The shaft carries a conical rotor that slides 2 mm toward its fan end to lift a brake. Stations count in millimetres from the motor's flange face toward the fan, brake on. Roller bearings with 20 mm bores have inner rings at 5.5 to 19.5 and 165.5 to 179.5. Outside them, rubber-lipped seals for a 20 mm shaft sit at -4.5 to 2.5 and 183 to 190. The rotor core, 26 mm bore, sits at 57 to 117. A loose thrust sleeve of 20.1 mm bore begins at 126 and must stop the stroke. The flywheel, 18 mm bore with a 6 mm key, lies at 200 to 244 and may be moved 8 mm inward as the brake wears, by an M16 x 1.5 ring outside it. At the other end a coupling with a 6 mm slot, 15 mm deep, begins at -9. Torque is 1.05 N m at 3,380 rpm, 2.5 N m at starts. We build 1,500 a year.

The torque is small. Even the weakest place, a tang 5.92 mm thick and 18 mm wide, sees about 15 MPa at starts. So the bores set the diameters, and C45 will do, turned from bar with all seats ground in one holding so that rotor and bearings run true. The journals run on under the seals, whose lips rub at 3.5 m/s; there they must be induction hardened to at least 45 HRC before grinding, or the lips will groove them.

The tang is milled on the nose from -21 to -6, which puts 12 mm of it in the coupling and leaves 10 mm after the stroke. Behind the front bearing the shaft grows to 26 mm, then to a 30 mm collar that locates the core. The core's seat is 26.05 mm, for a shrink fit. It runs on to 124 and ends in a shoulder, which meets the thrust sleeve after exactly 2 mm.

A circlip groove locates the rear bearing's ring. The flywheel's seat is 17.98 mm, so it can slide, with a 32 mm keyway. The thread starts behind a relief and ends at 255, with a 60° centre hole for the tailstock, 6 mm across. In a plain 90° cone a 60° tailstock point would bear only on its tip, and the seats could not be ground true. The point's tip reaches 5.2 mm deep, so a 2.5 mm pilot runs to 6.5 mm and keeps it clear.

The part in build123d (millimetres):

```python
"""Rotor shaft."""

from build123d import *

SHRINK = 0.05
TIGHT = 0.01
SLIP = 0.04  # play on each side of the tang; half of it comes off the diameter of the flywheel's seat
EDGE = 0.5  # the usual chamfer
RELIEF, RELIEF_W = 0.4, 1.3  # for the grinding wheel at a shoulder: off the diameter, and its width
PIN_EDGE = 1
CROSS_D = 20
CROSS_SLOT = 6
TANG_W = CROSS_SLOT - 2 * SLIP
ROTOR_TANG = (-21, -6)
STUB_D = 18
NU204 = (20, 47, 14)
GROOVE_20 = (19, 1.3)
FAN_KEY = (6, 6, 32, 3.5, 2.8)
STATOR_AT = 59
STROKE = 2
ROTOR_AT = STATOR_AT - STROKE
CORE_SEAT_D = 26
ROTOR_BODY_D = 26
ROTOR_COLLAR = (30, 12)
FRONT_BEARING_AT = 6
THRUST_AT = 148
REAR_BEARING_AT = 166
RACE_SHIFT = 0.5  # of the roller bearings' inner rings with the brake on; the rollers keep their full track up to 3.5 of stroke
THRUST_FLANGE = 6
THRUST_TUBE = 16
FAN_SEAT_D = 18
FAN_SEAT_AT = 192
FAN_KEY_AT = 215
RING_THREAD = 16
RING_THREAD_AT = 233
SHAFT_TIP_AT = 255
RING_RELIEF = (13.7, 3)
CENTRE_D = 6
CENTRE_PILOT = (2.5, 6.5)  # diameter, and depth from the shaft's end; it keeps the tailstock point's tip clear


def outline(*corners, on=Plane.XY, grown=0):
    """A sketch through corners (u, v) or (u, v, radius)."""
    points = [c[:2] for c in corners]
    clockwise = sum(a[0] * b[1] - a[1] * b[0] for a, b in zip(points, points[1:] + points[:1])) < 0
    with BuildSketch(on) as sketch:
        Polygon(*(points[::-1] if clockwise else points), align=None)
        for u, v, radius in (c for c in corners if len(c) == 3):
            fillet(sketch.vertices().sort_by_distance((u, v, 0))[0], radius)
        if grown:
            offset(amount=grown, kind=Kind.INTERSECTION)
    return sketch.sketch


def half_section(*corners):
    """The half section (r, z) of a round piece."""
    return outline(*corners, on=Plane.XZ)


def spans(start, *steps):
    """A shaft from z = start, by steps (diameter, end) or, for a cone, (diameter, end, diameter there), as the two corners (r, z) of each step."""
    return [((d / 2, z), ((cone or [d])[0] / 2, end)) for z, (d, end, *cone) in zip((start, *(step[1] for step in steps)), steps)]


def stepped(start, *steps, lead=EDGE):
    """The half section of a solid shaft, chamfered at both ends; a negative lead flares the ends of a bore."""
    (first, _), *corners, (last, end) = dict.fromkeys(corner for span in spans(start, *steps) for corner in span)
    return half_section((0, start), (first - lead, start), (first, start + abs(lead)), *corners, (last, end - abs(lead)), (last - lead, end), (0, end))


def seat_to(d, shoulder):
    """The steps of a ground seat that ends at a shoulder."""
    return (d, shoulder - RELIEF_W), (d - RELIEF, shoulder)


def seat_from(shoulder, d, end):
    return (d - RELIEF, shoulder + RELIEF_W), (d, end)


def key_plane(d, key, z):
    """The floor of a shaft's keyway, on its +x side."""
    return Plane((d / 2 - key[3], 0, z), x_dir=(0, 0, 1), z_dir=(1, 0, 0))


def keyseat(d, key, z):
    with BuildSketch(key_plane(d, key, z)) as sketch:
        SlotOverall(key[2], key[0])
    return sketch.sketch


def tang_flats(end, root):
    """What is milled off both sides of a shaft's end to leave a tang for the coupling."""
    with BuildPart() as flats:
        extrude(half_section((TANG_W / 2, end), (CROSS_D, end), (CROSS_D, root), (TANG_W / 2, root, EDGE)), amount=CROSS_D, both=True)
        mirror(about=Plane.YZ)
    return flats.part


def rotor_shaft_steps():
    """z counts from the motor's flange face, with the brake on."""
    journal, shoulder, rear = NU204[0] + 2 * TIGHT, THRUST_AT - THRUST_FLANGE - THRUST_TUBE - STROKE, REAR_BEARING_AT - RACE_SHIFT
    return (ROTOR_TANG[0], (STUB_D, ROTOR_TANG[1]), (STUB_D, ROTOR_TANG[1] + 2, journal),
            *seat_to(journal, FRONT_BEARING_AT - RACE_SHIFT + NU204[2]), (ROTOR_BODY_D, ROTOR_AT - ROTOR_COLLAR[1]), (ROTOR_COLLAR[0], ROTOR_AT),
            *seat_from(ROTOR_AT, CORE_SEAT_D + SHRINK, shoulder), *seat_from(shoulder, journal, rear - GROOVE_20[1]), (GROOVE_20[0], rear),
            (journal, FAN_SEAT_AT - 2), (journal, FAN_SEAT_AT, journal - 1), *seat_from(FAN_SEAT_AT, FAN_SEAT_D - SLIP / 2, RING_THREAD_AT),
            (RING_RELIEF[0], RING_THREAD_AT + RING_RELIEF[1]), (RING_THREAD, SHAFT_TIP_AT))


with BuildPart() as shaft:
    revolve(stepped(*rotor_shaft_steps(), lead=PIN_EDGE), Axis.Z)
    add(tang_flats(*ROTOR_TANG), mode=Mode.SUBTRACT)
    with Locations((0, 0, SHAFT_TIP_AT)):
        CounterSinkHole(CENTRE_PILOT[0] / 2, CENTRE_D / 2, CENTRE_PILOT[1], counter_sink_angle=60)
    extrude(keyseat(FAN_SEAT_D, FAN_KEY, FAN_KEY_AT), amount=FAN_KEY[1], mode=Mode.SUBTRACT)

result = shaft.part
```
